One field of a generator housing's flat roof lets the exhaust out. The field is 1,524 mm long, between two neighbouring sheets, and the housing is 3,000 mm wide over its side rails, to which the sheet is welded. From the field's centre, bows 50 mm wide cross underneath at -686, -146 and +394 mm along the housing. A steel sleeve of 420 mm outside diameter passes upright through the roof 124 mm along and 400 mm to one side of that centre, and is welded in. Snow loads the roof with 1.5 kN/m², rain must stay out, and people handle the edges. Yearly number: 40.

Rain decides the joints: every edge is welded, so the sheet is a single flat blank, laser-cut from 3 mm S235 and painted with the housing.

It measures 1,524 × 2,992 mm. The width stops 4 mm short of each rail's outer face, which leaves a ledge for the weld. Between bows 490 mm are free; snow bends a strip there with 0.0015 × 490² / 8 = 45 Nmm per mm, or 30 MPa.

The sleeve's hole is 420.4 mm wide, 0.2 mm of gap all round, close enough to weld without a backing. It sits between two bows with about 35 mm to each, so neither has to be cut. The outline's upper edges are broken by 0.5 mm for hands and for the paint.

The part in CadQuery (millimetres):

```python
"""Stack roof sheet."""

import cadquery as cq

LENGTH = 12200
WIDTH = 3000
EDGE_BREAK = 0.5  # on cut edges that lie open to the hand
ROOF_T, ROOF_EDGE, ROOF_SHEETS = 3, 4, 8
ROOF_SHEET = (LENGTH - 2 * ROOF_EDGE) / ROOF_SHEETS
BOW_PITCH = 540
BOW_X = [680 + k * BOW_PITCH for k in range(21)]
CEILING_BAYS = [x + BOW_PITCH / 2 for x in BOW_X[4:16]]
EXHAUST_Y = 400
STACK_X = CEILING_BAYS[10]
SLEEVE_D = 420


def make_roof_sheet():
    return (
        cq.Workplane("XY")
        .box(ROOF_SHEET, WIDTH - 2 * ROOF_EDGE, ROOF_T, centered=(True, True, False))
        .faces(">Z")
        .edges()
        .chamfer(EDGE_BREAK)
    )


def roof_x(k):
    return ROOF_EDGE + (k + 0.5) * ROOF_SHEET


def make_stack_roof_sheet():
    return (
        make_roof_sheet()
        .faces(">Z")
        .workplane(origin=(STACK_X - roof_x(5), EXHAUST_Y, 0))
        .hole(SLEEVE_D + 0.4)
    )


result = make_stack_roof_sheet()
```
